Six porcelain bushings lead the current through the side walls of a welded SF6 tank. Each sits in one of these rings. Distances are from the plane of the porcelain's collar face, outward positive.

- The tank's wall is 3 mm stainless, its outer face at +4 mm, with a 140 mm hole.
- The collar is 114 mm across. The porcelain inside the tank is 82 mm across, and three of the six bushings go in with a contact shield 86 mm across on their inner end. Both must pass.
- Under the collar's edge lies a plastic ring, 114/104 x 1 mm. Within it lies a rubber gasket, 104/94 x 4 mm, to be squeezed by 0.8 mm.
- Clamps press the collar inward with an estimated 13 kN.
- A sensor ring is screwed on at -11 mm by two M5 screws on a 128 mm circle, which enter by 8 mm.
- The opposite bushing's seat is 382 mm away. Their contacts must meet in line, although welding distorts the tank.
- 630 A passes through the middle. Gas-tight for life; 3,000 a year.

Two things decide this ring: the gasket's squeeze must not depend on how hard the clamps pull, and welding must not put the bushings out of line.

For the first, the seat has a step. The collar lands on the plastic ring, and the gasket's floor lies 3.2 mm under the collar, so 4 mm of rubber is always squeezed by 0.8.

For the second, recess and gasket seat keep stock when the ring is turned from hollow bar. Both rings of a pole are bored in line in the welded tank. The finished recess is 114.2 mm, which centres the collar within 0.1 mm.

The ring is 17 mm thick, 12 of it inside the tank's wall. That leaves 7.8 mm of metal under the gasket and room for M5 holes 11 mm deep that stay blind, so they open no leak. 304L welds to the wall and, being non-magnetic, puts no iron loop round the 630 A.

The part in build123d (millimetres):

```python
"""Port ring."""

from build123d import *

GASKET_T = 4
GASKET_SQUEEZE = 0.8
PORT_D, PORT_BORE, PORT_RECESS, PORT_IN, PORT_OUT, GASKET_D, SEAT_RING_T = 140, 90, 114.2, 11, 6, 104, 1
SENSOR_CIRCLE = 128


def outline(*corners, plane=Plane.XY):
    """A polygon; a third number rounds that corner or, if it is negative, chamfers it."""
    with BuildSketch(plane) as sketch:
        Polygon(*[c[:2] for c in corners], align=None)
        for u, v, edge in (c for c in corners if len(c) == 3):
            (fillet if edge > 0 else chamfer)(sketch.vertices().sort_by_distance((u, v, 0))[0], abs(edge))
    return sketch.sketch


def section(*corners):
    """Half the section of a round piece, as radius and height."""
    return outline(*corners, plane=Plane.XZ)


stock = 0

recess, step, land, floor = PORT_RECESS / 2 - stock, GASKET_D / 2 - stock, stock - SEAT_RING_T, stock + GASKET_SQUEEZE - GASKET_T
with BuildPart() as p:
    revolve(section((PORT_BORE / 2, -PORT_IN, 3), (PORT_D / 2, -PORT_IN, -0.5), (PORT_D / 2, PORT_OUT, -0.5), (recess, PORT_OUT, -1 - stock),
                    (recess, land), (step, land), (step, floor), (PORT_BORE / 2, floor)), Axis.Z)
    with Locations((0, 0, -PORT_IN)), PolarLocations(SENSOR_CIRCLE / 2, 2):
        Hole(2.5, 11)  # M5, blind

result = p.part
```
